At the top of a robot's column, three stainless channels end, each 30 mm wide, with outer faces 43 mm from the axis at 0° (front), 120° and 240°. This piece closes them and carries an arm, which is bolted on with three M6 screws from below at radius 36, at 60°, 180° and 300°. Two 5 mm dowels (m6) fixed to the arm reach down at radius 40, 85° either side of the front; their spacing may differ from ours by 0.12 mm. The arm twists the joint with up to 37 N m and tilts it with about 10 N m. It must return to the same heading when refitted. Twenty a year, indoors.

The channels are stainless, so a 304 disc can be welded to them directly. It is laser-cut, 5 mm thick and 108 mm across. The channels' corners reach at most 45.5 mm from the axis, which leaves at least 8.5 mm outside them for the weld.

Friction carries the twist: three M6 at 4 kN each, 3 × 4 kN × 0.15 × 0.036 m = 65 N m against 37. The dowels only set the heading. Two round holes would jam when the spacing is 0.12 mm out, so the right-hand one is a hole reamed to 5.02 mm and the left-hand one a milled slot, 5.04 × 6 mm, that points at it. The slot gives 0.5 mm each way along the line between the dowels and almost nothing across it. Hole and slot are made in one set-up. The arm must come off and go back on, and an m6 dowel measures 5.004 to 5.012 mm: in a 5.00 mm hole it would bind by up to 0.012 mm, while in 5.02 mm it slides with 0.008 to 0.016 mm of play. Together with the slot's play, over the 80 mm between the dowels, that lets the heading shift by about 0.02° either way. There is also a 12 mm hole in the centre.

The model, in CadQuery:

```python
"""Column cap."""

import math
import cadquery as cq

M6_CLEAR = 6.6
SLIP = 0.04
WHEELS = (60, 180, 300)
END_T = 5
CAP_R = 54
CAP_SCREW_R = 36
TOWER_DOWEL, CAP_DOWELS = 5, (40, 85)       # at the column's ends: radius, angle to each side
TOWER_DOWEL_HOLE = TOWER_DOWEL + 0.02       # slip-fit reamer: the m6 dowels stay in the arm and slide out of this piece
DOWEL_SLOT = (6, TOWER_DOWEL + SLIP)        # length, width: the second dowel of each pair only clocks the piece
MIDDLE = [(0, 0)]


def polar(radius, angle):
    return radius * math.cos(math.radians(angle)), radius * math.sin(math.radians(angle))


CAP_SCREWS = [polar(CAP_SCREW_R, a) for a in WHEELS]
CAP_PINS = [polar(CAP_DOWELS[0], s * CAP_DOWELS[1]) for s in (-1, 1)]

# A reamed hole for the first dowel, and for the second a milled slot that points at the first.
first, second = CAP_PINS

result = (
    cq.Workplane("XY")
    .circle(CAP_R)
    .extrude(END_T)
    .faces(">Z")
    .workplane(origin=(0, 0, END_T))
    .pushPoints(CAP_SCREWS)
    .hole(M6_CLEAR)
    .pushPoints([first])
    .hole(TOWER_DOWEL_HOLE)
    .pushPoints([second])
    .slot2D(*DOWEL_SLOT, angle=90)
    .cutThruAll()
    .pushPoints(MIDDLE)
    .hole(12)
)
```
